- Swings inside a fibre cleaver's lid and brings two upper jaws down on the fibre.
- Datum: hinge axis; y negative to the front, z up, plate shut.
- Hinge: 5 mm shaft between body lugs whose inner faces are at x ±7.5.
- On the shaft, a lifting spring and a lever fill x -4.9 to 4.8. The spring's leg, at x 1.9, reaches forward to y -12.5 and lifts the plate from below. The lever, 2.28 thick from x 2.5, is fixed to the plate by two M2 screws at y -16 and -11, z 7.3, and takes the blade's re-arming force.
- Jaws: 4 x 21 mm, centred at x ±7, y -38, mounting face z 1.5, M2 screws 17 mm apart.
- Anvil: 6.6 x 9 mm, 6.7 tall, centred at y -36.6, sliding vertically with 1.6 mm of lift.
- Anvil guide: a thin plate screwed to the underside, which keeps the anvil from dropping out; two M2 screws at x 0, y -44.9 and -28.3.
- Clamp spring: 7 mm outside, at y -38, lower end at z 10.5, pushes down with up to 16 N.
- Lid's 2 mm cross pin at y -50, z 8.5 lifts the plate's front.
- Lid's 2.5 mm trip rod passes at x -5.6, y -23.6 and tilts 4 degrees.
- Number needed: 2,000 a year.

The jaws fix the underside at z 1.5, and the plate is 18 mm wide there, so both are carried over their full width. I mill it from 6061 and anodise it.

Behind the jaws it narrows to 14.8 mm to pass between the lugs, and ends in a fork 9.8 mm wide inside for spring and lever. Each prong takes a pressed brass bush, since aluminium would wear on the shaft.

The anvil's pocket has 0.05 mm of play a side. Its roof is at z 9.8, so 0.7 mm of metal is left under the clamp spring's seat. That is thin, but the load is only 16 N.

A 2 mm lip at the front rests on the cross pin. The trip rod's hole is 4.6 mm: at the plate's top, 11.5 mm above the axis, a 4 degree tilt about the hinge moves the rod 0.86 mm, and there is 1.05 mm of room.

The model, in CadQuery:

```python
"""Press plate."""

from math import cos, radians, sin
import cadquery as cq


def turned(point, angle):
    a = radians(angle)
    return point[0] * cos(a) - point[1] * sin(a), point[0] * sin(a) + point[1] * cos(a)


DECK = 26.5
HINGE_Y = 38
HINGE_Z = 32
LUG_R = 4.5
M2 = 2
M2_DEEP = 5
CORNER = 1.7  # inside corners that a 3.175 cutter leaves
PLAY = 0.05
FIBRE_Z = 30
PAD_X = 7
SEAT_H = FIBRE_Z - DECK
SEAT_SCREW_Y = 8.5
SEAT_SCREWS = [(i * PAD_X, j * SEAT_SCREW_Y) for i in (-1, 1) for j in (-1, 1)]
CROSS_PIN = (-50, 8.5)
CROSS_PIN_D = 2
PLATE_W, PLATE_Y, PLATE_LIP, PLATE_TOP, BEAM_W, BEAM_UNDER = 9, (-48.7, -20), -51, 11.5, 7.4, 4.5
PLATE_UNDER, LIP_UNDER = FIBRE_Z + SEAT_H - HINGE_Z, CROSS_PIN[1] + CROSS_PIN_D / 2
CLAMP_SEAT_D, CLAMP_SEAT_Z = 7.4, (10.5, 19)
BUSH_D = 6.5
BUSH_L = 2.5
FORK_X, FORK_Y, FORK_TOP = BEAM_W - BUSH_L, -9.5, 8
LEVER_X = 2.5
LEVER_SCREWS = [(-16, 7.3), (-11, 7.3)]
ANVIL_Y = 1.4
ANVIL_W = 6.6
ANVIL_L = 9
ANVIL_H = 6.7
ANVIL_ROOM = 1.6
GUIDE_SCREW_Y = 8.3
PLATE_SCREWS = [(x, y - HINGE_Y) for x, y in SEAT_SCREWS + [(0, ANVIL_Y + j * GUIDE_SCREW_Y) for j in (-1, 1)]]
RELEASE = (-5.6, 14.4)
TRIP = (RELEASE[0], RELEASE[1] - HINGE_Y)
TRIP_HOLE = 4.6


def block(xs, ys, zs):
    """A box between three spans."""
    size = [s[1] - s[0] for s in (xs, ys, zs)]
    return cq.Workplane("XY", origin=(xs[0], ys[0], zs[0])).box(*size, centered=False)


def holes(plane, origin, points, d, depth):
    """Holes that go down from a plane."""
    return cq.Workplane(plane, origin=origin).pushPoints(points).circle(d / 2).extrude(-depth)


back, front = turned((LUG_R, 0), 53), turned((LUG_R, 0), 220)
side = (
    cq.Workplane("YZ", origin=(-PLATE_W, 0, 0))
    .polyline([
        (PLATE_LIP, PLATE_TOP), (PLATE_LIP, LIP_UNDER), (PLATE_Y[0], LIP_UNDER), (PLATE_Y[0], PLATE_UNDER), (PLATE_Y[1], PLATE_UNDER),
        (PLATE_Y[1], BEAM_UNDER), (FORK_Y, BEAM_UNDER), front, back, (-8, PLATE_TOP),
    ])
    .close()
    .extrude(2 * PLATE_W)
)
for corner in ((0, FORK_Y, BEAM_UNDER), (0, -8, PLATE_TOP)):
    side = side.edges("|X").edges(cq.selectors.NearestToPointSelector(corner)).fillet(3)
side = side.union(cq.Workplane("YZ", origin=(-PLATE_W, 0, 0)).circle(LUG_R).extrude(2 * PLATE_W))

plan = (
    block((-PLATE_W, PLATE_W), (PLATE_LIP, PLATE_Y[1]), (-LUG_R, PLATE_TOP))
    .edges("|Z").fillet(2.5)
    .union(block((-BEAM_W, BEAM_W), (PLATE_Y[1] - 5, LUG_R), (-LUG_R, PLATE_TOP)))
)

fork = block((-FORK_X, FORK_X), (FORK_Y, 10), (-LUG_R, FORK_TOP)).edges("|Z").fillet(CORNER)
lever = (
    block((LEVER_X, PLATE_W), (LEVER_SCREWS[0][0] - 3.5, FORK_Y + 2), (-LUG_R, PLATE_TOP - 1.5))
    .edges("|X").fillet(CORNER)
)
anvil = (
    cq.Workplane("XY", origin=(0, ANVIL_Y - HINGE_Y, 0))
    .rect(ANVIL_W + 2 * PLAY, ANVIL_L + 2 * PLAY)
    .extrude(PLATE_UNDER + ANVIL_H + ANVIL_ROOM)
    .edges("|Z").fillet(CORNER)
)

result = (
    side.intersect(plan)
    .cut(fork)
    .cut(lever)
    .cut(anvil)
    .cut(holes("XY", (0, 0, PLATE_UNDER + M2_DEEP), PLATE_SCREWS, M2, M2_DEEP))
    .cut(holes("XY", (0, 0, PLATE_TOP), [(0, -HINGE_Y)], CLAMP_SEAT_D, PLATE_TOP - CLAMP_SEAT_Z[0]))
    .cut(holes("XY", (0, 0, PLATE_TOP), [TRIP], TRIP_HOLE, PLATE_TOP))
    .cut(holes("YZ", (LEVER_X, 0, 0), LEVER_SCREWS, M2, M2_DEEP))
    .cut(holes("YZ", (BEAM_W, 0, 0), [(0, 0)], BUSH_D, 2 * BEAM_W))
)
```
